- Two of these stand upright, 14 apart, at the nose of a 200 g quadcopter, and guard a camera that looks up 30°. 600 a year.
- Datum: x forward from the craft's centre, z up from the lower deck's top face, in mm.
- Lower deck: 4 thick, with a slot 5.16 x 2.7 about x 41 and an open notch from x 49.5 forward.
- Upper deck: underside at z 15, held by spacers of that length; 2 thick, slot 5.4 x 2.7 about x 22.9, notched from x 30.9 forward. The deck's screws should also clamp this plate.
- Cross spacers with M2 threads at (46.15, 25.8) and (57.85, 5.5).
- A soft camera block fills the gap between the pair and must not turn.
- The lens reaches 1.7 ahead of the line through both spacers.
- A capacitor's holder crosses the plate from x 23.6 to 35.8, up to z 11.6. A plug, its face turned by 45° to x, reaches x 19.6, up to z 7.2.
- A nose-first fall puts about 50 N on each.

The fall loads the plate in its own plane, where a flat sheet is strongest, so 2.5 mm phenolic laminate is drilled and routed to shape. Whether it survives the fall is for a drop test.

The front edge runs 2.5 mm ahead of the spacers' line, which keeps it 0.8 in front of the lens. Between the decks the plate is 15.08 high. It stands 0.08 above the spacers, so tightening the deck pinches it.

That pressure needs a path down past the capacitor. A 2.6 mm leg behind it and a heel before it leave an opening from x 23.2 to 36.1, 11.8 high. The leg also clears the plug's slanting face by 0.7.

The foot's tab is 5.2 long in a 5.16 slot, so it pushes in without play. The upper tab ends flush with the deck. Cutter reliefs in the inner corners let the shoulders seat. Two windows give the soft block something to key into. A 2.2 mm slot lies between them.

CAD program (OpenSCAD, mm):

```openscad
// Camera plate. Drawn in the craft's x and z, with z from the ground it stands on: 5.2 below the lower deck's top face.

$fn = 96;

BUTTON_H = 1.2;
M2_CLEAR = 2.2;
BOTTOM_T = 4;
TOP_T = 2;
SIDE_T = 2.5;
DECK_GAP = 15;
BELLY = BUTTON_H;  // the craft stands on its screw heads
PAD = BELLY + BOTTOM_T;
DECK = PAD + DECK_GAP;
TOP = DECK + TOP_T;
RELIEF_R = 0.8;
TAB_L = 5.2;
NIP = 0.08;
TOP_TAB_X = 22.9;
FOOT_TAB_X = 41;
NOSE_TAB_X = 50.5;
WINDOW_R = 0.9;
CAGE_BACK_X = 31.8;
CAGE_X = 52;
CAGE_Z = 20.85;
CAGE_LEAN = 30;
CAGE_POST_B = 11.7;
CAGE_R = 2.5;
UPPER_WINDOW = [[-4.5, 10.2], [-11.3, 10.2], [-14.4, 3.5], [-4.5, 3.5]];
LOWER_WINDOW = [[-4.5, -3.5], [-15.3, -3.5], [-7.4, -8.6], [-4.5, -8.6]];
CAMERA_SLOT = [-9.5, 9.8, 2.2];  // middle, length, width
// a leg behind the capacitor and a heel before it carry the top plate's pressure
LEG_BACK_X = 20.6;
LEG_FRONT_X = 23.2;
HEEL_X = 36.1;
PORTAL_Z = 17;
SIDE_REAR = [
    [18, DECK + NIP, 0.5],
    [LEG_BACK_X, 15.5, 3],
    [LEG_BACK_X, PAD, 0.3],
    [LEG_FRONT_X, PAD, 0.3],
    [LEG_FRONT_X, PORTAL_Z, RELIEF_R],
    [HEEL_X, PORTAL_Z, 4],
    [HEEL_X, PAD, 0.3]
];

function turned(x, y, angle) =
    [x * cos(angle) - y * sin(angle), x * sin(angle) + y * cos(angle)];

function unit(v) = v / norm(v);

// The points of an arc of radius r that rounds corner p between its neighbours.
function corner_arc(before, p, after, r) =
    let (
        u = unit(before - p),
        v = unit(after - p),
        half = acos(u * v) / 2,
        centre = p + unit(u + v) * r / sin(half),
        first = p + u * r / tan(half) - centre,
        start = atan2(first.y, first.x),
        sweep = (180 - 2 * half) * (u.x * v.y - u.y * v.x < 0 ? 1 : -1),
        steps = max(2, ceil($fn * abs(sweep) / 360))
    )
    [for (i = [0 : steps]) centre + r * [cos(start + sweep * i / steps), sin(start + sweep * i / steps)]];

// An area through corners [x, y] or [x, y, radius].
module rounded(corners, radius = 0) {
    n = len(corners);
    xy = [for (c = corners) [c[0], c[1]]];
    polygon([
        for (i = [0 : n - 1])
            let (r = len(corners[i]) > 2 ? corners[i][2] : radius)
            each r > 0 ? corner_arc(xy[(i + n - 1) % n], xy[i], xy[(i + 1) % n], r) : [xy[i]]
    ]);
}

// A point of the cage's frame as x and z of the craft.
function in_cage(a, b, radius = 0) =
    let (p = turned(a, b, CAGE_LEAN))
    [CAGE_X + p.x, CAGE_Z + p.y, radius];

module slot(length, width) {
    hull()
        for (side = [-1, 1])
            translate([side * (length - width) / 2, 0])
                circle(d = width);
}

front = CAGE_R;
crest = CAGE_POST_B + CAGE_R;
back_a = (CAGE_BACK_X - CAGE_X + crest * sin(CAGE_LEAN)) / cos(CAGE_LEAN);
top_tab = [TOP_TAB_X - TAB_L / 2, TOP_TAB_X + TAB_L / 2];
foot_tab = [FOOT_TAB_X - TAB_L / 2, FOOT_TAB_X + TAB_L / 2];
toe = BELLY + 0.4;
shoulder = DECK + NIP;
outline = [
    in_cage(front, -crest + 1.1, CAGE_R),
    in_cage(front, crest, CAGE_R),
    in_cage(back_a, crest, 1),
    [CAGE_BACK_X, shoulder],
    [top_tab[1], shoulder],
    [top_tab[1], TOP],
    [top_tab[0], TOP],
    [top_tab[0], shoulder],
    each SIDE_REAR,
    [foot_tab[0], PAD],
    [foot_tab[0], toe],
    [foot_tab[1], toe],
    [foot_tab[1], PAD],
    [NOSE_TAB_X, PAD],
    [NOSE_TAB_X, toe],
    [53.6, toe, 1]
];
inset = RELIEF_R / sqrt(2) - 0.05;
reliefs = [
    [CAGE_BACK_X - inset, shoulder + inset],
    [top_tab[1] + inset, shoulder + inset],
    [top_tab[0] - inset, shoulder + inset],
    [foot_tab[0] - inset, PAD - inset],
    [foot_tab[1] + inset, PAD - inset],
    [NOSE_TAB_X - inset, PAD - inset]
];

linear_extrude(height = SIDE_T)
    difference() {
        rounded(outline);
        for (p = reliefs)
            translate(p)
                circle(r = RELIEF_R);
        translate([CAGE_X, CAGE_Z])
            rotate(CAGE_LEAN) {
                for (window = [UPPER_WINDOW, LOWER_WINDOW])
                    rounded(window, WINDOW_R);
                translate([CAMERA_SLOT[0], 0])
                    slot(CAMERA_SLOT[1], CAMERA_SLOT[2]);
                for (b = [CAGE_POST_B, -CAGE_POST_B])
                    translate([0, b])
                        circle(d = M2_CLEAR);
            }
    }
```
